At the back of a welding robot's base, a panel closes the wiring box and holds two round sockets outside and a circuit board inside; the fitter draws it out to service the board, and it must stay earthed by an M4 terminal. Measured from the middle of the base at its mounting face, the opening is 152 mm wide and runs from 18 to 90 mm high, with M5 threads at ±84 mm (12 and 96 high) and on the centre line (9 and 99 high), behind a flat gasket. The sockets have barrels of 44 and 28 mm, flanges of 60 and 44 mm, and four M3 screws each on circles of 53 and 37 mm; the board is 72 × 66 mm with holes on 63 × 57 mm and stands 9 mm off. We build 1,200 a year for dusty shops.

Everything behind the panel has to pass a 152 × 72 mm opening, so the layout decides the part. The board takes one half. The sockets stand diagonally in the other, 52.5 mm apart, which leaves 0.5 mm between their flanges and 1 mm between each barrel and the opening's edge.

The outline is 182 × 102 mm, so it laps the opening by 15 mm all round for the gasket.

S235 sheet, 3 mm thick, gives the M3 socket screws six turns of thread without nuts. It also bonds the socket shells to the M4 earth thread through bare metal. The board's four 4.2 mm holes take pressed-in standoffs.

The outline, the socket openings and the six 5.5 mm screw holes are laser cut; the standoffs' holes are drilled, and the M3 and M4 threads tapped. The panel is then tumbled and painted, with contacts and threads masked.

The model, in FreeCAD:

```python
"""Connector panel, drawn lying flat: x runs across and y up from the middle of the base at its mounting face.
The outer face is at z = 0 and the inner at z = 3, so from above it is seen as from inside the box."""

import math
import FreeCAD as App
import Part
from FreeCAD import Vector

CLEAR = {3: 3.4, 4: 4.5, 5: 5.5, 6: 6.6, 8: 9, 10: 11, 16: 18}  # ISO 273
PANEL_SPAN = (-91, 91, 3, 105, 6)
PANEL = 3


def polar(r, angle, x=0, y=0):
    return x + r * math.cos(math.radians(angle)), y + r * math.sin(math.radians(angle))


def ring(circle, count, first=None):
    """Points on a bolt circle; they straddle the x axis unless the first one's angle is given."""
    return [polar(circle / 2, (180 / count if first is None else first) + 360 * k / count) for k in range(count)]


def four(long, wide=None, x=0, y=0):
    return [(x + u * long / 2, y + v * (wide or long) / 2) for u, v in ((1, 1), (-1, 1), (-1, -1), (1, -1))]


def holes(points, d):
    """Cutters for plain holes through the panel."""
    return [Part.makeCylinder(d / 2, PANEL + 2, Vector(x, y, -1)) for x, y in points]


PANEL_SCREWS = [*four(168, 84, 0, 54), (0, 9), (0, 99)]


def plate(span, thick):
    x0, x1, y0, y1, r = span
    box = Part.makeBox(x1 - x0, y1 - y0, thick, Vector(x0, y0, 0))
    corners = [e for e in box.Edges if e.BoundBox.ZLength > thick / 2]
    return box.makeFillet(r, corners)


def socket_screws(shell):
    return ring(shell + 9, 4, 0)


SOCKETS, SHELLS = [(-53, 41), (-13, 75)], (44, 28)  # power and signal, shell sizes 32 and 20
BOARD = (72, 66, 1.6)
BOARD_AT = (38, 54)
STANDOFF = 4.2
BOARD_HOLES = four(BOARD[0] - 9, BOARD[1] - 9)
BOARD_SCREWS = [(BOARD_AT[0] + u, BOARD_AT[1] + v) for u, v in BOARD_HOLES]
PANEL_SOCKET_SCREWS = [(x + u, y + v) for (x, y), shell in zip(SOCKETS, SHELLS) for u, v in socket_screws(shell)]
PANEL_EARTH = (-12, 28)
# tapped holes are drawn at the thread's outside diameter
PANEL_CUTS = [*holes(PANEL_SOCKET_SCREWS, 3), *holes([PANEL_EARTH], 4), *holes(BOARD_SCREWS, STANDOFF)]

cuts = holes(PANEL_SCREWS, CLEAR[5])
for at, shell in zip(SOCKETS, SHELLS):
    cuts += holes([at], shell + 0.5)
cuts += PANEL_CUTS

panel = plate(PANEL_SPAN, PANEL).cut(Part.makeCompound(cuts))

result = panel
Part.show(result)
```
